In each of a robot arm's three geared joints, a disc spring presses the worm wheel onto a cone, and the force sets the torque at which the joint slips. Needed is the piece that loads this spring with up to 3700 N and lets a fitter set it finely: 900 a year. It works on a hollow steel shaft with an M16 × 1 thread. The spring's inner edge bears on it between 16.3 and 20.3 mm across. From the spring's face to a fixed cover there are 4.05 mm along the shaft, and the fitter reaches it from the cover's side before the cover goes on. The joint is greased and closed.

Fine setting and a short space call for a thin nut on the shaft's own M16 × 1 thread. I turn it from C45 bar, 25 mm across and 3.5 thick. That covers the spring's bearing edge and stays 0.55 mm off the fixed cover.

With half the thread's height counted as metal, 3700 N shears it at 3700 / (π × 15 × 3.5 / 2) = 45 MPa, which is light for C45.

Spanner flats would need a tool from the side, where the housing is in the way. So four holes, 2.5 mm across and 2.4 deep, take a pin spanner from the end. On a circle of 20.5 mm they leave 1 mm of metal toward the thread and 1 mm toward the rim. They are blind, so the face toward the spring stays whole. Thread compound holds the setting.

The model, in FreeCAD:

```python
"""Ring nut. Its face toward the cover lies at z = 0, and the spring bears on the face at z = 3.5."""

import math
import FreeCAD as App
import Part
from FreeCAD import Vector


def circle_of(pcd, count, start=0):
    angles = [math.radians(start + 360 * k / count) for k in range(count)]
    return [Vector(pcd / 2 * math.cos(a), pcd / 2 * math.sin(a), 0) for a in angles]


nut = Part.makeCylinder(25 / 2, 3.5).cut(Part.makeCylinder(16 / 2, 3.5))
holes = [Part.makeCylinder(2.5 / 2, 2.4, point) for point in circle_of(20.5, 4)]  # for a pin spanner
nut = nut.cut(holes)

result = nut
Part.show(result)
```
